- The part ends the travel of a brass nut along a 30 mm racking screw by meeting the nut's face at the stop plane.
- The nut's bore opens to 32 mm at that face.
- The screw ends in a 19.97 mm spigot, reaching 14 mm behind the stop plane, with an M10 thread 15 mm deep in its end.
- A shim, 16 mm outside and 10 mm bore, lies on the spigot's end. It is nominally 1 mm thick, and the fitter picks it from 0.3 to 1.8 mm to set the stop.
- Load: 9 kN along the axis when someone cranks hard against the stop.
- A square bar turns alongside; keep within 36 mm of the screw's axis.
- Indoors, greased. 1,000 a year.

The nut's face has no metal inside 32 mm, so a collar of the screw's own 30 mm would miss it. A rim of 35 mm, 6 mm long, bears on a ring of about 158 mm2, which is 57 MPa on the brass at 9 kN. Behind the rim 30 mm is enough.

The socket is 20 mm in diameter and 15 mm deep: 14 for the spigot and 1 for the shim. A thicker shim moves the whole collar back.

An M10 cap screw pulls it onto the shim through a 7.5 mm web. Its head sinks into a 17 mm counterbore, 10.5 mm deep. These three depths make up the 33 mm length. At 9 kN the screw sees about 155 MPa on its 58 mm2 stress area.

Every surface is round about one axis, so it is turned from free-cutting 11SMnPb30 bar.

The part in CadQuery (millimetres):

```python
"""Stop collar. Its rim meets the nut's face, outside the thread, at the service position."""

import cadquery as cq

THICK = 8
EDGE = 1
CLEAR = {4: 4.5, 5: 5.5, 6: 6.6, 8: 9, 10: 11}  # ISO 273 clearance holes
SCREW_D = 30
SCREW_REACH = 885
STROKE = 612
JOURNAL_D = 20
SLEEVE_END = 58
CAGE_SIDE_L = 90
NUT_L = 68
CAGE_Y = SLEEVE_END + THICK
CAGE_BACK_Y = CAGE_Y + CAGE_SIDE_L
TRUCK_Y = CAGE_BACK_Y + THICK
NUT_Y = TRUCK_Y + THICK
STOP_Y = NUT_Y + NUT_L + STROKE
STOP_L, STOP_RIM_D, STOP_RIM_L, STOP_BORE_L, STOP_SINK_D, STOP_SINK_L = SCREW_REACH - STOP_Y, 35, 6, 15, 17, 10.5


def barrel(d, start, end):
    """A length of one diameter along z."""
    return cq.Workplane("XY", origin=(0, 0, start)).circle(d / 2).extrude(end - start)


collar = (
    barrel(STOP_RIM_D, 0, STOP_RIM_L)
    .union(barrel(SCREW_D, 0, STOP_L))
    .faces(">Z")
    .edges()
    .chamfer(EDGE)
    .cut(barrel(JOURNAL_D, 0, STOP_BORE_L))
    .faces(">Z")
    .workplane()
    .cboreHole(CLEAR[10], STOP_SINK_D, STOP_SINK_L)
)

result = collar
```
